A lamp's head hangs from a hollow threaded pivot through the flat top of its sheet-steel shade. The shade is only 0.6 mm thick there, so it needs help on the outside, where the pivot's shoulder bears. That help is your part.

Everything is measured from the pivot's axis. The flat of the shade is 28.8 mm wide and runs the full length of the head. A switch ring occupies it from 36 mm out, on one side. The pivot's thread is M12 with one flat, 5 mm from the axis and facing the switch, and its shoulder is 14 mm across. The thread has 1.5 mm of length for your part. A nut and a 2 mm plate pull up from inside.

The head weighs 1 kg. Turning it puts 2.1 N m into the pivot, which must not twist in the shade. The part is welded on before painting. 3,000 a year.

The thin shade would dent under a 14 mm shoulder, so a plate has to spread that load. I make it 52 x 26 mm. That nearly fills the width of the flat without touching its folds, and ends 10 mm before the switch ring. It leaves room at both ends for spot welds to the shade.

The thickness is 1.5 mm, all that the thread allows. The hole is 12.4 mm with a flat at 5.2 mm, so it has 0.2 mm of play and keys the pivot. The turning load then goes into the plate and its welds, not into the edge of the 0.6 mm sheet.

DC01 welds well to the shade and takes the same paint. One laser cut makes the outline, with 4 mm corners, and the hole. It needs no bending and no tool. Tumbling takes off the burr, so that it lies flat for welding.

CAD program (FreeCAD, mm):

```python
"""Pad."""

import math

import FreeCAD as App
import Part
from FreeCAD import Vector

NECK_THREAD = 12
NECK_FLAT = 5
NECK_PLAY = 0.2
PAD_L, PAD_W, PAD_T, PAD_R = 52, 26, 1.5, 4
length = PAD_L
width = PAD_W
t = PAD_T

r = NECK_THREAD / 2 + NECK_PLAY
flat = NECK_FLAT + NECK_PLAY
half = math.sqrt(r**2 - flat**2)

top = Vector(flat, half, 0)
bottom = Vector(flat, -half, 0)
arc = Part.Arc(top, Vector(-r, 0, 0), bottom).toShape()
chord = Part.LineSegment(bottom, top).toShape()
hole = Part.Face(Part.Wire([arc, chord])).extrude(Vector(0, 0, t))

part = Part.makeBox(length, width, t, Vector(-length / 2, -width / 2, 0))
corners = [e for e in part.Edges if e.BoundBox.ZLength > t / 2]
part = part.makeFillet(PAD_R, corners).cut(hole)

result = part
Part.show(result)
```
